This part bolts a servo motor to its machine and carries the front bearing. All distances run backward from the flange face, on the shaft's axis.

Machine side: 130 mm square flange, pilot 110 h7 standing 4 mm forward, four 9 mm holes on a 145 circle. Nothing else may stand proud of the face.
Shaft side: lip seal 30 x 42 x 7 from 7 to 14 mm; ball bearing 30 x 62 x 16 from 17 to 33, held both ways with a 0.5 mm shim. Between seal and bearing, from 15.5 to 17, turns the shaft's retaining ring, 38.6 mm across; it goes on from the front, before the seal. The rotor starts at 40.
Motor side: the housing's joint face is at 27, with a 118 H6 bore and M5 threads at (-36.5, 57.3) and each quarter turn. The joint must be tight to IP65. The winding starts at 29, is 110.4 mm across and leaves a 74.4 mm opening.

The bearing brings 1,220 N across, or 540 N along the axis; the flange passes 54 N m. The frame reaches 100 °C, and the bearing's outer ring must not creep. Yearly need: 6,000.

Hub, flange and spigot in one piece suit a casting, and 6,000 a year pays for a gravity die. A356 gives sound metal for the bearing seat.

The flange is 12.5 mm thick. Between hub and rim I leave a 4 mm wall, with eight pockets on each side of it and radial ribs between them, so the bearing load reaches the rim without a solid disc. The hub runs back to 38 mm, inside the winding's opening, and has 4.5 mm of wall round the seat, 3 mm at the deepest groove.

A shoulder at 17 mm stops the bearing, and a groove behind it takes a retaining ring over the shim. Warm aluminium loosens on a steel ring, so a second groove holds an O-ring against creep. The spigot has its own O-ring groove. The M5 heads sink into 5.5 mm counterbores, below the mounting face. Spigot, joint face and bearing seat are turned in one set-up to keep the shaft in line.

The model, in CadQuery:

```python
"""Front shield.

The flange face is at z = 0 and z points forward, so distances behind the face are negative; x and y are as seen from the shaft end.
"""

import math
import cadquery as cq

FRAME = 130
FRONT_LENGTH = 27
NOTCH_AT, NOTCH_R, EDGE_R = 42, 9, 1.2  # the corner notches leave room for the mounting bolts
BORE = 118  # the housing's bore, which takes the spigot
SPIGOT_D, SPIGOT_BORE, SPIGOT_LENGTH = BORE - 0.02, 111.5, 6  # the spigot lines up the bearing with the housing
GLAND_D = 115.7
GLAND_WIDTH = 2
GLAND_AT = 1.2
LEAD_IN = 0.5
STOCK = 1  # on turned faces
WALL, RIB, INNER_RIB, CAST_R = 4, 3, 4, 1.5
DRAFT = 1
CORE_DRAFT = 2
CORED_D = 6.5  # cores that lighten the ears without a screw
FLANGE_THICKNESS, FLANGE_R = 12.5, 10
PILOT_D, PILOT_HEIGHT, PILOT_BORE = 110, 4, 105
BOLT_CIRCLE, BOLT_HOLE = 145, 9
HUB_D, HUB_FACE, RECESS_D, RECESS_FLOOR, RECESS_CHAMFER = 77, -1, 62, -7, 2
POCKETS, POCKET_FLOOR = 8, -12
INNER_RIB_END = -25
INNER_HUB_D, INNER_HUB_END = 71, -38
FRONT_SCREW_AT = (-36.5, 57.3)
CLEARANCE = {3: 3.4, 4: 4.5, 5: 5.5}
FRONT_COUNTERBORE, HEAD_DEPTH = 10, 5.5
FRONT_BEARING = (30, 62, 16)
FRONT_BEARING_X = -17
SEAL_D = 42
SEAL_WIDTH = 7
SEAL_STOP_D = 41
RELIEF_D = 54
BORE_RING = (65, 2.15, 2, 7.3)
SHIM = 0.5
CREEP_DEPTH = 1.25  # an O-ring in the seat keeps the outer ring from creeping in the warm aluminium


def slope(degrees):
    return math.tan(math.radians(degrees))


def polar(r, degrees):
    return r * math.cos(math.radians(degrees)), r * math.sin(math.radians(degrees))


def turned(point, degrees):
    """A point (x, y, ...) turned about the origin."""
    c, s = polar(1, degrees)
    return (point[0] * c - point[1] * s, point[0] * s + point[1] * c, *point[2:])


def pinwheel(point):
    return [turned(point, 90 * k) for k in range(4)]


def mirrored(point):
    return -point[0], point[1]


def outline(points):
    """A sketch through corners (x, y) or (x, y, radius)."""
    sketch = cq.Sketch().polygon([p[:2] for p in [*points, points[0]]])
    for x, y, radius in [p for p in points if len(p) == 3]:
        sketch = sketch.vertices(cq.selectors.NearestToPointSelector((x, y, 0))).fillet(radius).reset()
    return sketch


def round_piece(points):
    """A round piece, from the corners (r, z) of its half section."""
    return cq.Workplane("XZ").placeSketch(outline(points)).revolve(360, (0, 0, 0), (0, 1, 0))


def frame_outline(inset=0.0):
    """The square with notched corners that runs back from the flange."""
    side, notch = FRAME / 2 - inset, NOTCH_AT - inset
    corner = [(side, notch, EDGE_R), (notch, notch, NOTCH_R + inset), (notch, side, EDGE_R)]
    return outline([turned(p, 90 * k) for k in range(4) for p in corner])


def drafted(sketch, z, length, draft, tip_r=0.0):
    """A rib, boss or core that starts at z and narrows along its length, with a rounded tip."""
    body = cq.Workplane("XY", origin=(0, 0, z)).placeSketch(sketch).extrude(length, taper=draft)
    if tip_r:
        body = body.faces(">Z" if length > 0 else "<Z").edges().fillet(tip_r)
    return body


def cone(d, z, length, draft=CORE_DRAFT, tip_r=CAST_R):
    """A round core or peg, d across at z."""
    tip = d / 2 - abs(length) * slope(draft)
    return round_piece([(0, z), (d / 2, z), (tip, z + length, tip_r), (0, z + length)])


def spigot_line(face, length, way, d):
    """Corners (r, z) of a spigot with its O-ring gland, from the joint face to the tip."""
    r, gland = d / 2, GLAND_D / 2
    steps = [(r, 0), (r, GLAND_AT), (gland, GLAND_AT), (gland, GLAND_AT + GLAND_WIDTH), (r, GLAND_AT + GLAND_WIDTH),
             (r, length - LEAD_IN), (r - LEAD_IN, length)]
    return [(radius, face + way * z) for radius, z in steps]


def spigot_cut(face, length, way, d=SPIGOT_D):
    """What the lathe takes off round a spigot: joint face, spigot, gland and tip."""
    inner, tip, clear = SPIGOT_BORE / 2 - 1, face + way * length, face + way * (length + 2 * STOCK)
    return round_piece([(FRAME, face), *spigot_line(face, length, way, d), (inner, tip), (inner, clear), (FRAME, clear)])


def cast_spigot(face, length, way):
    """Corners (r, z) of a spigot as cast, from outside to its bore."""
    root, tip = face + way * STOCK, face + way * (length + STOCK)
    return [(BORE / 2 + STOCK + 2, root), (BORE / 2 + STOCK + 0.2, root, CAST_R), (BORE / 2 + STOCK, tip), (SPIGOT_BORE / 2, tip)]


FRONT_WALL = POCKET_FLOOR - WALL
FRONT_SEAT_END = FRONT_BEARING_X - FRONT_BEARING[2]
SEAL_END = RECESS_FLOOR - SEAL_WIDTH
THROAT_D = SEAL_STOP_D - 2 * STOCK - 1.2  # the cast hole for the shaft, at the hub's face
RING_JOIN = BORE / 2 - 1  # where a casting's round middle runs into its square outside
MOUNTING_HOLES = pinwheel(polar(BOLT_CIRCLE / 2, 45))
RECESS_LINE = [(RECESS_D / 2 + RECESS_CHAMFER, HUB_FACE), (RECESS_D / 2, HUB_FACE - RECESS_CHAMFER), (RECESS_D / 2, RECESS_FLOOR),
               (SEAL_D / 2 + LEAD_IN, RECESS_FLOOR), (SEAL_D / 2, RECESS_FLOOR - LEAD_IN), (SEAL_D / 2, SEAL_END), (SEAL_STOP_D / 2, SEAL_END)]
FRONT_SEAT_R = FRONT_BEARING[1] / 2
FRONT_SEAT_LINE = [(FRONT_SEAT_R + LEAD_IN, INNER_HUB_END), (FRONT_SEAT_R, INNER_HUB_END + LEAD_IN), (FRONT_SEAT_R, FRONT_BEARING_X),
                   (RELIEF_D / 2, FRONT_BEARING_X), (RELIEF_D / 2, FRONT_BEARING_X + 1), (SEAL_STOP_D / 2, FRONT_BEARING_X + 1)]
BORE_RING_X = FRONT_SEAT_END - SHIM - BORE_RING[2]
FRONT_CREEP_X = FRONT_BEARING_X - FRONT_BEARING[2] / 2
FRONT_GROOVES = [(BORE_RING[0], BORE_RING_X + BORE_RING[1] / 2), (FRONT_BEARING[1] + 2 * CREEP_DEPTH, FRONT_CREEP_X)]


def pocket(inner, outer, rib_width):
    """The mouth of a pocket between two radial ribs."""
    sketch = (
        cq.Sketch()
        .circle(outer)
        .circle(inner, mode="s")
        .polygon([(0, 0), polar(FRAME, 0), polar(FRAME, 360 / POCKETS), (0, 0)], mode="i")
    )
    for angle in (0, 360 / POCKETS):
        sketch = sketch.rect(FRAME, rib_width, angle=angle, mode="s")
    return sketch.vertices().fillet(CAST_R + 0.8).reset()


def front_shield_casting():
    seat, throat, rim = FRONT_BEARING[1] / 2 - STOCK, SEAL_STOP_D / 2 - STOCK, PILOT_BORE / 2 - 0.2
    hub, room = INNER_HUB_D / 2 + 0.5, SPIGOT_BORE / 2 - 0.3
    flange = cq.Sketch().rect(FRAME, FRAME).vertices().fillet(FLANGE_R).reset()
    neck = frame_outline((FLANGE_THICKNESS + STOCK) * slope(DRAFT))
    # pilot, hub, spigot and the wall between them; the recess is left full, to feed the hub
    middle = round_piece([
        (THROAT_D / 2, HUB_FACE), (rim, HUB_FACE), (PILOT_BORE / 2, PILOT_HEIGHT), (PILOT_D / 2 + STOCK, PILOT_HEIGHT),
        (PILOT_D / 2 + STOCK + 0.2, STOCK, CAST_R), (BORE / 2 + 1, STOCK), *cast_spigot(-FRONT_LENGTH, SPIGOT_LENGTH, -1),
        (room, INNER_RIB_END), (hub, INNER_RIB_END), (INNER_HUB_D / 2, INNER_HUB_END - STOCK), (seat, INNER_HUB_END - STOCK),
        (seat - 0.7, FRONT_BEARING_X - STOCK, CAST_R), (throat, FRONT_BEARING_X - STOCK)])
    casting = (
        drafted(flange, STOCK, -FLANGE_THICKNESS - STOCK, DRAFT)
        .union(drafted(neck, -FLANGE_THICKNESS, FLANGE_THICKNESS - FRONT_LENGTH - STOCK, DRAFT))
        .cut(cq.Workplane("XY").cylinder(4 * FRONT_LENGTH, RING_JOIN))
        .union(middle)
    )
    front_pocket = drafted(pocket(HUB_D / 2, rim, RIB), HUB_FACE, POCKET_FLOOR - HUB_FACE, CORE_DRAFT, CAST_R)
    inner_pocket = drafted(pocket(hub, room, INNER_RIB), INNER_RIB_END, FRONT_WALL - INNER_RIB_END, CORE_DRAFT, CAST_R)
    for k in range(POCKETS):
        for core in (front_pocket, inner_pocket):
            casting = casting.cut(core.rotate((0, 0, 0), (0, 0, 1), k * 360 / POCKETS))
    ear_core = cone(CORED_D, -FRONT_LENGTH - STOCK, FRONT_LENGTH - WALL)
    for x, y in pinwheel(mirrored(FRONT_SCREW_AT)):
        casting = casting.cut(ear_core.translate((x, y, 0)))
    return casting


shield = front_shield_casting()
# flange face and pilot
shield = shield.cut(round_piece([(FRAME, 0), (PILOT_D / 2, 0), (PILOT_D / 2, PILOT_HEIGHT - LEAD_IN),
                                 (PILOT_D / 2 - 2 * LEAD_IN, PILOT_HEIGHT + LEAD_IN), (FRAME, PILOT_HEIGHT + LEAD_IN)]))
# recess, seal bore, bearing seat and the hub's end
shield = shield.cut(round_piece([(0, HUB_FACE), *RECESS_LINE, *FRONT_SEAT_LINE[::-1], (HUB_D / 2, INNER_HUB_END),
                                 (HUB_D / 2, INNER_HUB_END - 2 * STOCK), (0, INNER_HUB_END - 2 * STOCK)]))
for d, z in FRONT_GROOVES:
    shield = shield.cut(cq.Workplane("XY", origin=(0, 0, z)).cylinder(BORE_RING[1], d / 2))
shield = shield.cut(spigot_cut(-FRONT_LENGTH, SPIGOT_LENGTH, -1))
shield = (
    shield.copyWorkplane(cq.Workplane("XY"))
    .pushPoints(MOUNTING_HOLES)
    .hole(BOLT_HOLE)
    .pushPoints(pinwheel(FRONT_SCREW_AT))
    .cboreHole(CLEARANCE[5], FRONT_COUNTERBORE, HEAD_DEPTH)
)

result = shield
```
